All gas and electrical units of a two-chamber glove box are mounted on this carrier on the bench, then set on the flat roof and wired there, before a hood with 78 mm of clear height goes on. Positions count from the middle of its rear face, forward and up from the roof: fixing screws M4 at ±100 mm across, 17 and 372 mm forward; a cable passage of at least 40 mm at 372 mm forward; a gas manifold 60 mm wide and 168 mm long in the middle against the rear, its two inlets at ±13 mm and 24 mm up, two M4 threads in its rear at ±24 mm and 14 mm up, its lower rear edge cut back 4 mm, with hoses dropping from both its sides into a bay below. At the rear, 36 mm up, a mains inlet at -170 mm and two breakers at ±385 mm snap into 47.5 x 27.5 mm cut-outs in 2 mm sheet, with bezels 51 mm wide; the M8 socket of a foot switch sits at -122 mm, equally high. On the floor stand a power supply, a pump, two relays and two terminal blocks, each with two holes for M4, 112, 116, 48 and 92 mm apart in that order, and a circuit board with two rows of three M3 holes, 94 mm apart in the row and 98 mm between rows. The units weigh under 4 kg, metal must be earthed, and 50 are needed a year.

The units need a floor to stand on and a rear wall to plug into, so the part is an L with a single bend, laser-cut from 2 mm aluminium. The snap-in units ask for that thickness, and since the roof carries the floor everywhere but over the bay, 4 kg needs no more. Open front and sides leave every terminal within reach until the hood goes on.

The outer breaker bezels end at 385 + 25.5 = 410.5 mm, so the width is 840 mm. The rear wall is 72 mm high, 6 mm under the hood.

The manifold is screwed to the rear wall. The other units on the floor sit on clinched M4 studs and the circuit board on six standoffs, so no nut is needed underneath, where the sheet lies on the roof. Two more studs take the earth leads. Beside the manifold, two openings of 48 x 146 mm let its hoses turn straight down. The cable passage is 54 mm, wider than the roof's hole, so cables don't touch the sheet's edge.

CAD program (OpenSCAD, mm):

```openscad
// Chassis. Seen from the front, x runs to the right and y to the rear; the rear face lies at y = 597
// and the roof at z = 0. REAR_Z and ROOF count from the table under the glove box.

$fn = 96;
eps = 0.01;

SIDES = [-1, 1];
ROOF = 520;
M4 = 4;
M4_FREE = 4.5;
M8 = 8;
CABLE_HOLE = [0, 225];
SHEET = 2;
BEND_R = 3;
CHASSIS_W = 840;
CHASSIS_Y = [190, 595];
CHASSIS_H = 72;
BAY_BACK = 580;
CHASSIS_SCREWS = [for (y = [CABLE_HOLE.y, BAY_BACK], s = SIDES) [s * 100, y]];
BOARD_AT = [0, 335];
BOARD_HOLES = [for (x = [-94, 0, 94], y = [-49, 49]) [x, y]];
SUPPLY_AT = [305, 255];
PUMP_AT = [-230, 255];
RELAY_AT = [300, 435];
BLOCK_AT = [320, 525];
INLET_X = -170;
PEDAL_X = -122;
TRIP_X = 385;
REAR_Z = 556;
SNAP_CUT = [47.5, 27.5];
SUPPLY_EARS = [for (s = SIDES) s * [0, 56]];
PUMP_EARS = [for (s = SIDES) s * [58, 0]];
RELAY_EARS = [for (s = SIDES) s * [24, 0]];
BLOCK_EARS = [for (s = SIDES) s * [0, 46]];
UNIT_STUDS = [
    for (unit = [
        [SUPPLY_AT, SUPPLY_EARS, [1]],
        [PUMP_AT, PUMP_EARS, [1]],
        [RELAY_AT, RELAY_EARS, SIDES],
        [BLOCK_AT, BLOCK_EARS, SIDES]
    ])
    for (s = unit[2], ear = unit[1])
    [s * unit[0].x, unit[0].y] + ear
];
EARTH_STUDS = [[-240, 570], [-110, 500]];
GALLERY_X = 13;
GALLERY_Z = 22;
MANIFOLD_SCREWS = [for (s = SIDES) [s * 24, 12]];

fore = CHASSIS_Y[0];
aft = CHASSIS_Y[1];

// quarter arc about the centre of the bend, from the floor up to the wall
function bend(r, steps = 24) = [
    for (i = [0 : steps])
    let (a = -90 + 90 * i / steps)
    [aft - BEND_R + r * cos(a), SHEET + BEND_R + r * sin(a)]
];

function reversed(points) = [for (i = [len(points) - 1 : -1 : 0]) points[i]];

module holes(places, d) {
    for (p = places) translate(p) circle(d = d);
}

module rounded_rectangle(size, r) {
    offset(r = r) square([size.x - 2 * r, size.y - 2 * r], center = true);
}

module profile() {
    polygon(concat(
        [[fore, 0]],
        bend(BEND_R + SHEET),
        [[aft + SHEET, CHASSIS_H], [aft, CHASSIS_H]],
        reversed(bend(BEND_R)),
        [[fore, SHEET]]
    ));
}

module floor_cuts() {
    // hoses go down into the bay
    for (s = SIDES) translate([s * 56, aft - 90]) rounded_rectangle([48, 146], 6);
    holes([CABLE_HOLE], 54);
    holes(concat(UNIT_STUDS, EARTH_STUDS), M4);
    holes([for (p = BOARD_HOLES) [p.x, BOARD_AT.y + p.y]], 4.2);
    holes(CHASSIS_SCREWS, 5);
}

module wall_cuts() {
    // IEC C14 inlet with switch and fuse; socket breakers
    for (x = [INLET_X, -TRIP_X, TRIP_X])
        translate([x, REAR_Z - ROOF]) rounded_rectangle(SNAP_CUT, 2);
    holes([[PEDAL_X, REAR_Z - ROOF]], M8 + 0.2);
    holes([for (s = SIDES) [s * GALLERY_X, SHEET + GALLERY_Z]], 17);
    holes([for (p = MANIFOLD_SCREWS) [p.x, SHEET + p.y]], M4_FREE);
}

module chassis() {
    difference() {
        rotate([90, 0, 90])
            linear_extrude(CHASSIS_W, center = true) profile();
        translate([0, 0, -eps])
            linear_extrude(SHEET + 2 * eps) floor_cuts();
        translate([0, aft + SHEET + eps, 0]) rotate([90, 0, 0])
            linear_extrude(SHEET + 2 * eps) wall_cuts();
    }
}

chassis();
```
